- The turning front face of a robot joint. It carries the driven link and holds the front end of the fast input shaft. Datum: the rim's underside, z = 0, outward positive.
- Link: 66 spigot up to 0.6 high, M4 screws every 30° on a 75 circle reaching 14 to 16 in, 3 mm pin at 15° standing out 3.
- Under the rim: a gear flange with a 66 bore, then a steel ring with matching M4 threads, four M3 threads at 45, 135, 225, 315° and a 3 mm pin at 15°, up to z 3.5.
- Inside the gear's 49 bore: shaft bearing 20 × 32 × 7 at z −13 to −6, a spring 1.2 high at 60 N, a seal 26 × 4. A cam turns below z −16 and comes in from below; it enters the gear 7.2 before its final place.
- A 15.07 tube ends in the plate; 9 mm cables pass.
- 120 N·m at the rim.
- 2,000 a year.

Torque and tilt go straight from the link's screws through the rim into the steel ring. The middle carries only the shaft's bearing with its spring, the seal and the tube. So I turn the plate from 7075-T6 with a solid 7 mm rim, and mill a pocket behind the face that leaves a 2 mm web.

A 65.99 spigot centres the plate in the gear flange, and an O-ring groove beside it keeps grease in. Four counterbored M3 holes hold the plate before a link is fitted.

The hub is 37 across and reaches down to z −15, 1 mm short of the cam. Its length guides assembly: the shaft bearing enters 9 mm before the end of travel, ahead of the cam at 7.2. One line of bores takes bearing and spring at 32, the seal at 26 and the tube at 15.

The tube stops on a step at z 4. From there an 11 bore with a 1.2 mm round leads the cables out.

CAD program (OpenSCAD, mm):

```openscad
// Output plate.

$fn = 180;
eps = 0.01;

BODY_D = 83;
HEAD_H = 1.5;
COVER_H = 25;
HOUSING_H = 20;
CARRIER_H = 8.5;
RUNNING_GAP = 0.5;
RING_H = 22;
PLATE_H = 7;
Z_COVER = HEAD_H;
Z_HOUSING = Z_COVER + COVER_H;
Z_CARRIER = Z_HOUSING + HOUSING_H;
Z_GAP = Z_CARRIER + CARRIER_H;
Z_RING = Z_GAP + RUNNING_GAP;
Z_PLATE = Z_RING + RING_H;
Z_TOP = Z_PLATE + PLATE_H;
RECESS_D = 66;
Z_RECESS = Z_TOP - 1;
BORE_D = 11;
MOUTH_R = 1.2;
RIM_PCD = 75;
LINK_ANGLES = [0:30:330];
LINK_HOLE_D = 4.2;
PLATE_SCREW_ANGLES = [45:90:315];
PLATE_CBORE_D = 6.2;
PLATE_CBORE_H = 3.5;
PLATE_DOWEL_ANGLE = 15;
TRUE_PLAY = 0.01;
LEAD = 0.3;
BREAK = 0.2;
PILOT_H = 1.5;
CLEAR_D = 3.4;  // M3
GEAR_DOWEL_D = 3;
DOWEL_SLIP = 0.02;
GROOVE_W = 1.5;
GROOVE_H = 0.8;
BRIM_ORING_D = 68;
BRIM_BORE_D = 66;
Z_SPLINE = Z_GAP - PILOT_H;
CAM_H = 7;
Z_CAM = Z_SPLINE + 1;
B6804 = [20, 32, 7];
FRONT_SEAL = [B6804[0], 26, 4];
PLATE_HUB_D = 37;
Z_PLATE_HUB = Z_CAM + CAM_H + 1;
Z_PLATE_WEB = Z_PLATE - PILOT_H;
Z_FRONT_BEARING = Z_PLATE_HUB + 2;
SPRING_H = 1.2;
Z_SPRING = Z_FRONT_BEARING + B6804[2];
Z_HUB_FLOOR = Z_SPRING + SPRING_H + 0.3 + FRONT_SEAL[2];
PLATE_POCKET_D = [38, 62];
Z_PLATE_POCKET = Z_RECESS - 2;
TUBE_SEAT_D = 15;
Z_TUBE_END = Z_RECESS - 2;
ROUND = "round";

// Corners: [diameter, height], then the chamfer, or the radius and ROUND
PLATE = [
    // mouth
    [RECESS_D, Z_TOP, BREAK],
    [RECESS_D, Z_RECESS, 0.4, ROUND],
    [BORE_D, Z_RECESS, MOUTH_R, ROUND],
    [BORE_D, Z_TUBE_END],
    // tube seat
    [TUBE_SEAT_D, Z_TUBE_END],
    [TUBE_SEAT_D, Z_HUB_FLOOR, LEAD],
    // seats
    [FRONT_SEAL[1], Z_HUB_FLOOR],
    [FRONT_SEAL[1], Z_SPRING + SPRING_H, LEAD],
    [B6804[1], Z_SPRING + SPRING_H],
    [B6804[1], Z_PLATE_HUB, 0.5],
    // outside
    [PLATE_HUB_D, Z_PLATE_HUB, LEAD],
    [PLATE_HUB_D, Z_PLATE_WEB],
    [BRIM_BORE_D - TRUE_PLAY, Z_PLATE_WEB, LEAD],
    [BRIM_BORE_D - TRUE_PLAY, Z_PLATE],
    [BODY_D, Z_PLATE, LEAD],
    // rim
    [BODY_D, Z_TOP, 0.5]
];

function point(corner, datum) = [corner[0] / 2, corner[1] - datum];
function toward(p, q) = (q - p) / norm(q - p);

// The points of one square corner p, with u and v along its two sides
function edge_points(corner, p, u, v) =
    let (e = corner[2])
    len(corner) < 3 ? [p]
    : len(corner) < 4 ? [p + e * u, p + e * v]
    : [for (t = [0:7.5:90]) p + e * ((1 - sin(t)) * u + (1 - cos(t)) * v)];

// The profile of a turned piece, with the height datum as its z = 0.
module half_section(corners, datum = 0) {
    n = len(corners);
    polygon([
        for (i = [0:n - 1])
            let (
                p = point(corners[i], datum),
                u = toward(p, point(corners[(i + n - 1) % n], datum)),
                v = toward(p, point(corners[(i + 1) % n], datum))
            )
            each edge_points(corners[i], p, u, v)
    ]);
}

// Places on a bolt circle.
module places(pcd, angles, z = 0) {
    for (a = angles)
        rotate(a) translate([pcd / 2, 0, z]) children();
}

module ring(outer_d, inner_d, h) {
    linear_extrude(height = h)
        difference() {
            circle(d = outer_d);
            circle(d = inner_d);
        }
}

module plate() {
    difference() {
        rotate_extrude() half_section(PLATE, Z_PLATE);

        // lightening pocket
        translate([0, 0, Z_PLATE_WEB - Z_PLATE - eps])
            ring(PLATE_POCKET_D[1], PLATE_POCKET_D[0], Z_PLATE_POCKET - Z_PLATE_WEB + eps);

        // O-ring groove
        translate([0, 0, -eps])
            ring(BRIM_ORING_D + GROOVE_W, BRIM_ORING_D - GROOVE_W, GROOVE_H + eps);

        // link holes
        places(RIM_PCD, LINK_ANGLES, -eps)
            cylinder(d = LINK_HOLE_D, h = PLATE_H + 2 * eps);

        // counterbored screw holes
        places(RIM_PCD, PLATE_SCREW_ANGLES) {
            translate([0, 0, -eps])
                cylinder(d = CLEAR_D, h = PLATE_H + 2 * eps);
            translate([0, 0, PLATE_H - PLATE_CBORE_H])
                cylinder(d = PLATE_CBORE_D, h = PLATE_CBORE_H + eps);
        }

        // dowel hole
        places(RIM_PCD, [PLATE_DOWEL_ANGLE], -eps)
            cylinder(d = GEAR_DOWEL_D + DOWEL_SLIP, h = PLATE_H + 2 * eps);
    }
}

plate();
```
